This shaft takes the engine's power from a belt pulley and splits it between two gear wheels, one for each rotor of a helicopter. It turns at 4,750 rpm with 21 Nm.

Positions run forward from the rear face of the rear bearing:
- 0 to 8 mm: ball bearing, bore 12 mm.
- 11 to 25 mm: two wheels of module 1.5 with 60 teeth, on axes 78.75 mm to the left and right.
- 42 to 51 mm: ball bearing, bore 25 mm.
- 54 to 60 mm: lip seal for 25 mm.
- 91 to 119 mm: two freewheels, bore 20 mm, which carry the pulley. A washer with an M8 screw holds them from the front.

The gears run in oil, the pulley in air. Five a year.

The wheel centres settle the gear: 2 × 78.75 / 1.5 − 60 = 45 teeth. It is cut on the shaft itself, which saves a key and a joint. The wheels sit opposite each other, so their tooth forces on the shaft cancel. Each tooth force is only 10.6 Nm / 33.75 mm = 315 N.

The shaft is turned from 16MnCr5, hobbed and case-hardened, because teeth and seal track need a hard skin. The threaded nose stays soft. The seats of the bearings and freewheels and the seal track are ground after hardening. The toothed part is 16 mm wide, 1 mm more than the wheels at each side. Six 12 mm holes lighten it.

Diameters step down from the 29 mm body to 25, 24 and 20 mm at the front and to 12 mm at the rear, so every bearing slides on from its own end. The freewheel seat ends 0.5 mm short of the washer, which therefore clamps the freewheels and not the shaft.

CAD program (CadQuery, mm):

```python
"""Layshaft. z runs aft; the rear face of the rear bearing is at z = -77."""

import math
import cadquery as cq

PITCH = {8: 1.25}
CORE = {8: 6.8}
TIGHT = 0.005  # on the radius of a bearing seat, k5 or N7
LEAD = 0.4  # lead-in chamfer
MAST_R = 12.5
BELT_AT = 182
SPUR_MODULE, SPUR_PINION, SPUR_FRONT, SPUR_WIDTH = 1.5, 45, -102, 14
BACKLASH = 0.12
CASE_LENGTH = 85
COVER_ROOM = 34
COVER_PAD = 52
SIDE_SHAFT_R = 6
PINION_WEB_HOLES, PINION_WEB_HOLE, PINION_WEB_HOLE_R = 6, 12, 22
LAY_BEARING_WIDTH = 8
FREEWHEEL_BORE = 10
FREEWHEEL_WIDTH = 14


def tap(z, d, depth):
    """A blind thread up from height z, with its tap drill three pitches deeper."""
    core, end = CORE[d] / 2, depth + 3 * PITCH[d]
    point = end + core * math.tan(math.radians(20))
    return (
        cq.Workplane("XZ", origin=(0, 0, z))
        .polyline([(0, 0), (d / 2, 0), (d / 2, depth), (core, depth), (core, end), (0, point)])
        .close()
        .revolve(360, (0, 0, 0), (0, 1, 0))
    )


def tooth_flank(module, teeth, backlash=BACKLASH):
    """(radius, half the tooth's angle in radians) at root, middle and tip of a 20 degree involute."""
    pitch = module * teeth / 2
    base, root, tip = pitch * math.cos(math.radians(20)), pitch - 1.25 * module, pitch + module

    def unrolled(r):
        a = math.acos(base / r)
        return math.tan(a) - a

    half = (math.pi * module / 2 - backlash) / (2 * pitch) + unrolled(pitch)
    return [(r, half - unrolled(r)) for r in (root, (root + tip) / 2, tip)]


def spur_gear(module, teeth, z, width):
    """A spur gear from height z up, with a tooth on +x."""
    flank = tooth_flank(module, teeth)

    def side(tooth, way):
        turn = 2 * math.pi * tooth / teeth
        return [(r * math.cos(turn + way * a), r * math.sin(turn + way * a)) for r, a in flank]

    gear = cq.Workplane("XY", origin=(0, 0, z)).moveTo(*side(0, -1)[0])
    for k in range(teeth):
        root, middle, tip = side(k, -1)
        if k:
            gear = gear.lineTo(*root)
        gear = gear.threePointArc(middle, tip)
        root, middle, tip = side(k, 1)
        gear = gear.lineTo(*tip).threePointArc(middle, root)
    return gear.close().extrude(width)


seat, nose, pulley = FREEWHEEL_BORE + 2 * TIGHT, 0.5 - BELT_AT - FREEWHEEL_WIDTH, FREEWHEEL_WIDTH - BELT_AT
journal, outside, front = MAST_R + TIGHT, -CASE_LENGTH - COVER_PAD - 3, -CASE_LENGTH - COVER_ROOM
spigot, rear, tail = SIDE_SHAFT_R + TIGHT, -CASE_LENGTH, LAY_BEARING_WIDTH - CASE_LENGTH
start, end = SPUR_FRONT - 1, SPUR_FRONT + SPUR_WIDTH + 1

shaft = (
    cq.Workplane("XZ")
    .polyline([
        (0, nose), (seat - LEAD, nose), (seat, nose + LEAD), (seat, pulley),
        (12, pulley), (12, outside - 2), (journal, outside), (journal, front),
        (14.5, front), (14.5, end), (8, end), (8, rear),
        (spigot, rear), (spigot, tail - LEAD), (spigot - LEAD, tail), (0, tail),
    ])
    .close()
    .revolve(360, (0, 0, 0), (0, 1, 0))
)
web_holes = (
    cq.Workplane("XY", origin=(0, 0, start))
    .polarArray(PINION_WEB_HOLE_R, 0, 360, PINION_WEB_HOLES)
    .circle(PINION_WEB_HOLE / 2)
    .extrude(end - start)
)

result = (
    shaft
    .union(spur_gear(SPUR_MODULE, SPUR_PINION, start, end - start))
    .cut(web_holes)
    .cut(tap(nose, 8, 18))
)
```
